A robot's gripper rolls about its own axis on a shank carried in ball bearings. This gear turns the shank and also keeps it from pulling out forward.

Positions are measured backward from the rear face of the rear bearing's inner ring:
- the ring may be touched only up to 33.8 mm diameter
- a wall with a 38 mm hole has its rear face at 3 mm
- the shank is 27.95 mm in diameter with two flats, 26.4 mm across, and a circlip on it has its front face at 16 mm
- the shank is aluminium 7075-T6 with a 23 mm bore, which holds a motor and leaves 1.7 mm of wall under each flat
- the driving pinion has 18 teeth, module 1, lies 30 mm from the axis and spans 10 to 16 mm
- torque: 4 N m rated, 8 N m peak, both ways; play at the fingertips is unwelcome

Light grease, enclosed. Two a year.

Centres of 30 mm and 18 teeth on the pinion leave 42 for the gear. At 8 N m the tooth force is 8 / 0.021 = 380 N. With a 6 mm face, matching the pinion, that bends the root at about 160 MPa, so 42CrMo4 does without hardening.

The gear fills the whole 16 mm between bearing and circlip, and a forward pull on the shank passes through it into the inner ring. Its hub is 38 mm across behind the wall and steps down to 33.5 mm, to pass through the wall's hole and touch only the inner ring.

Two flats in the bore drive the shank, which costs less length than a key and doesn't weaken it on one side. They need 0.05 mm of play to slide on, so an M4 set screw in the hub presses on one flat and takes it up. Tighten it to 0.5 N m only, with thread locker. That gives about 600 N, and the shank, taken as a ring 16 mm long, bends at about 320 MPa; it yields at 500. The 1.5 N m that such a screw usually gets would give 1900 N and crush the wall toward the motor. At 0.5 N m the screw holds off the play up to about the rated 4 N m; toward the peak the flats carry the torque but may rock in their 0.05 mm.

The blank is turned, the teeth hobbed and the bore broached.

CAD program (CadQuery, mm):

```python
"""Roll gear. Its axis is z, which points forward; the rear face of the bearing's inner ring lies at z = 160."""

from math import acos, cos, degrees, pi, radians, sin, tan
import cadquery as cq

SLIP = 0.05
WRIST_BULKHEAD = 157
ROLL_TEETH = 42
ROLL_GEAR_X = 144


def polar(r, angle):
    return r * cos(radians(angle)), r * sin(radians(angle))


def gear_outline(level, module, teeth, thin=0.06, tip=1, root=1.25):
    """Involute teeth of 20 degrees, one of them on +x; thin is the backlash, in modules."""
    r = module * teeth / 2
    base, top, foot = r * cos(radians(20)), r + tip * module, r - root * module
    involute = lambda radius: tan(acos(base / radius)) - acos(base / radius)
    half = lambda radius: degrees((pi / 2 - thin) / teeth + involute(r) - involute(max(radius, base)))
    start = max(base, foot + 0.25 * module)
    middle = (start + top) / 2
    heel = min(half(start) + degrees(0.12 * module / foot), 170 / teeth)
    outline = cq.Workplane("XY", origin=(0, 0, level)).moveTo(*polar(foot, -heel))
    for k in range(teeth):
        at = k * 360 / teeth
        if k:
            outline = outline.lineTo(*polar(foot, at - heel))
        outline = (
            outline.lineTo(*polar(start, at - half(start)))
            .threePointArc(polar(middle, at - half(middle)), polar(top, at - half(top)))
            .lineTo(*polar(top, at + half(top)))
            .threePointArc(polar(middle, at + half(middle)), polar(start, at + half(start)))
            .lineTo(*polar(foot, at + heel))
        )
    return outline.close()


ROLL_BEARINGS_X = WRIST_BULKHEAD + 3
ROLL_FACE, ROLL_SEAT_D, ROLL_SET_SCREW_X, ROLL_FLAT = 6, 28, 153.5, 13.2
SHOULDER_X = WRIST_BULKHEAD - 0.3

gear = (
    gear_outline(ROLL_GEAR_X, 1, ROLL_TEETH)
    .extrude(ROLL_FACE)
    .union(
        cq.Workplane("XY", origin=(0, 0, ROLL_GEAR_X + ROLL_FACE))
        .circle(38 / 2)
        .extrude(SHOULDER_X - ROLL_GEAR_X - ROLL_FACE)
    )
    .union(
        cq.Workplane("XY", origin=(0, 0, SHOULDER_X))
        .circle(33.5 / 2)
        .extrude(ROLL_BEARINGS_X - SHOULDER_X)
    )
)

# two flats drive the gripper's shank
seat = (
    cq.Workplane("XY", origin=(0, 0, ROLL_GEAR_X))
    .circle(ROLL_SEAT_D / 2)
    .extrude(ROLL_BEARINGS_X - ROLL_GEAR_X)
    .intersect(
        cq.Workplane("XY", origin=(0, 0, ROLL_GEAR_X))
        .rect(2 * ROLL_FLAT + SLIP, ROLL_SEAT_D + 2)
        .extrude(ROLL_BEARINGS_X - ROLL_GEAR_X)
    )
)
set_screw = cq.Workplane("YZ", origin=(-19, 0, ROLL_SET_SCREW_X)).circle(4 / 2).extrude(6)

result = gear.cut(seat).cut(set_screw)
```
